- Locks a slide-in battery pack into a quadcopter. A finger presses it from below to free the pack. 50,000 a year.
- Datum: a cross axis in the pack's case, where two forks, 5.2 to 6.4 mm from the middle, have slots 2.2 mm wide, open at the top. Room beside them to 9.2 mm. "Ahead" is the way the pack slides in.
- Aircraft: a fixed ledge, its rear-holding face 13.4 mm ahead and its other face 12.2 mm ahead, its top 0.6 mm below the axis.
- Case floor: inner face 0.6 mm above the axis. It has an opening for the finger, 17.1 x 6.9 mm, centred about 7.7 mm ahead, which runs on 10.4 mm wide to 12.2 mm ahead, and one for a hook, 10.4 mm wide, from 13.4 to 17.1 mm ahead. From the finger's opening back to 1.1 mm behind the axis the floor is sunk, 10.4 mm wide, to at least 1.0 mm below the axis.
- Spring: 4.0 mm outside, 24 mm free, 0.62 N/mm, standing 7.6 mm ahead under a lid 14.6 mm above the axis. A stem on the lid, 2.4 mm thick, stands inside the spring, ends 1.4 mm below the axis and stops the swing at 6.5°. Two keepers on the lid, 0.9 mm wide and 7.3 mm from the middle, end 1.1 mm above the axis and hold down what lies in the forks.
- Pressing: 6 N at most. Pull on the pack: 6 N.
- It must latch by itself.

The catch is a lever: pins at the rear, a finger pad in the middle, a hook in front. The hook is 13.6 mm from the pins, so 6.5° lifts it 13.6 x tan 6.5° = 1.5 mm. It reaches 1.1 mm below the ledge's top, and so comes free with 0.4 mm over.

The spring sits in a pocket right above the finger, 17 mm long at rest. Squeezed 7.0 to 7.9 mm, it asks for 4.3 to 4.9 N. A pull on the pack acts up to 1.7 mm below the pins and tends to open the hook, but only from 4.3 x 7.6 / 1.7 = 19 N, three times the load.

A ramp on the hook's front lifts it over the ledge when the pack goes in. A plate beside the hook rests on the case's floor and keeps the spring from pushing the catch out. Three grooves give the finger grip.

Acetal slides well on the ledge and springs back. Pins, hook and pad are moulded in one piece.

The model, in CadQuery:

```python
"""Catch, where it sits in the aircraft: the pins' axis lies at y = 53, z = 20.2. Ahead is -y, and up is +z."""

import cadquery as cq

WALL = 1.0
PLAY = 0.1  # a side, round pieces that lie in a moulded seat
PACK_FOOT = 19.8
PACK_FLOOR = PACK_FOOT + WALL
CATCH_Y, CATCH, CATCH_FACE, CATCH_NECK_Y, CATCH_GROOVES, CATCH_PITCH = 45.4, (16.4, 6.2), 16.2, 41.3, 3, 1.5
CATCH_TOP, CATCH_POCKET_X, CATCH_TAIL = PACK_FLOOR + 1.2, 5, 1.6
CATCH_PIN_Y = 53
CATCH_PIN_Z = 20.2
CATCH_PIN_D = 2
CATCH_PIN_HALF = 8.2
HOOK_W, HOOK_FRONT, HOOK_BACK, HOOK_TIP = 10, 36.1, 39.4, 18.5
SPRING_D = 4.0
SPRING_SEAT = 17.8
SIDES = (1, -1)

neck_foot = CATCH_FACE + 0.8
neck = cq.Workplane("XY", origin=(0, CATCH_NECK_Y, neck_foot)).box(
    HOOK_W, CATCH_Y - CATCH_NECK_Y, CATCH_TOP - neck_foot, centered=(True, False, False)
)

# plate that rests on the case's floor
plate = cq.Workplane("XY", origin=(0, HOOK_FRONT, PACK_FLOOR)).box(
    HOOK_W + 3, CATCH_Y - CATCH[1] / 2 + 1 - HOOK_FRONT, CATCH_TOP - PACK_FLOOR, centered=(True, False, False)
)

# with a ramp in front
hook = [(HOOK_FRONT, PACK_FLOOR), (HOOK_FRONT, PACK_FOOT), (HOOK_BACK - 0.3, HOOK_TIP), (HOOK_BACK, HOOK_TIP), (HOOK_BACK, PACK_FLOOR)]
hook = cq.Workplane("YZ", origin=(-HOOK_W / 2, 0, 0)).polyline(hook).close().extrude(HOOK_W)

# tail and pins
tail = cq.Workplane("XY", origin=(0, CATCH_Y, CATCH_PIN_Z)).box(
    HOOK_W, CATCH_PIN_Y - CATCH_Y, CATCH_TAIL, centered=(True, False, True)
)
pins = (
    cq.Workplane("YZ", origin=(-CATCH_PIN_HALF, CATCH_PIN_Y, CATCH_PIN_Z))
    .circle(CATCH_PIN_D / 2)
    .extrude(2 * CATCH_PIN_HALF)
)

# pockets, which widen toward the top by 1 degree
pocket_plane = cq.Workplane("XY", origin=(0, CATCH_Y, SPRING_SEAT))
pocket_depth = CATCH_TOP + 1 - SPRING_SEAT
spring_pocket = pocket_plane.circle(SPRING_D / 2 + PLAY).extrude(pocket_depth, taper=-1)
side_pockets = (
    pocket_plane.pushPoints([(side * CATCH_POCKET_X, 0) for side in SIDES])
    .circle((CATCH[1] - 2.4) / 2)
    .extrude(pocket_depth, taper=-1)
)

# grip
grip = (
    cq.Workplane("XY", origin=(0, CATCH_Y, CATCH_FACE))
    .rarray(1, CATCH_PITCH, 1, CATCH_GROOVES)
    .box(CATCH[0] - 4, 0.7, 0.6)
)

result = (
    cq.Workplane("XY", origin=(0, CATCH_Y, CATCH_FACE))
    .slot2D(*CATCH)
    .extrude(CATCH_TOP - CATCH_FACE)
    .faces("<Z")
    .edges()
    .fillet(0.6)
    .union(neck)
    .union(plate)
    .union(hook)
    .union(tail)
    .union(pins)
    .cut(spring_pocket)
    .cut(side_pockets)
    .cut(grip)
)
```
